A pipette's measured stroke ends at a sprung cup, and this ring sets how high the cup may rise. A technician turns it from above with a service tool, past the plunger's Ø12 stem. In use it must stay where it was put.

Its underside at the normal setting is z 0. The handle has a Ø20 x 1 thread from z -2 to 4, and a step at z -2 that ends the travel. Above the thread the bore is plain, about Ø20.25, up to z 8.3, then flares. The handle's top edge round the bore is no lower than z 8.7. The ring must adjust two turns down and one up. The cup presses up with 14 to 18 N on a face between Ø13.8 and Ø18.2, and leaves it at each blow-out. A rubber O-ring, 18.5 x 1, is available as a brake and wants about 20% squeeze. 50,000 a year.

The cup's push can't lock the thread, because it vanishes at every blow-out. So the brake has to work on the bore. I cut the O-ring's groove to Ø18.7, which leaves a gap of about 0.78 for the 1 mm cord, a squeeze of some 20%.

The groove's height matters. It starts at z 6.3, so after two turns down it is at 4.3, still above the handle's thread, which would chew the rubber. Below it the outside is threaded; 4 mm engage at the normal setting and 3 mm after one turn out.

The ring is 8.5 high, so at the normal setting it sits just below the handle's top edge. Its bore, 12.2 at the bottom and slightly wider above, clears the stem. Twelve blind holes in the top face take a pin spanner, so the tool finds a grip every 30°. Acetal moulds threads of this pitch cleanly. Side jaws form the thread and groove, and the gate sits on the top face, away from the stop face.

The model, in CadQuery:

```python
"""Calibration nut."""

from math import radians, tan
import cadquery as cq

DRAFT = 0.6
SLOPE = tan(radians(DRAFT))
CAL_D = 20
CAL_H = 8.5
GROOVE_D = 18.7
GROOVE_Z = 6.3
GROOVE_W = 1.4
STEM_D = 12

r = CAL_D / 2
nut = (
    cq.Workplane("XZ")
    .polyline([
        (STEM_D / 2 + 0.1, 0),
        (r, 0),
        (r, GROOVE_Z),
        (GROOVE_D / 2, GROOVE_Z),
        (GROOVE_D / 2, GROOVE_Z + GROOVE_W),
        (r, GROOVE_Z + GROOVE_W),
        (r, CAL_H),
        (STEM_D / 2 + 0.1 + CAL_H * SLOPE, CAL_H),
    ])
    .close()
    .revolve(360, (0, 0, 0), (0, 1, 0))
)

# holes for the service spanner
hole = cq.Solid.makeCone(0.7, 0.8, CAL_H - 4)
holes = (
    cq.Workplane("XY", origin=(0, 0, 4))
    .polarArray((GROOVE_D + STEM_D) / 4 + 0.1, 0, 360, 12)
    .eachpoint(lambda loc: hole.moved(loc))
)

result = nut.cut(holes)
```
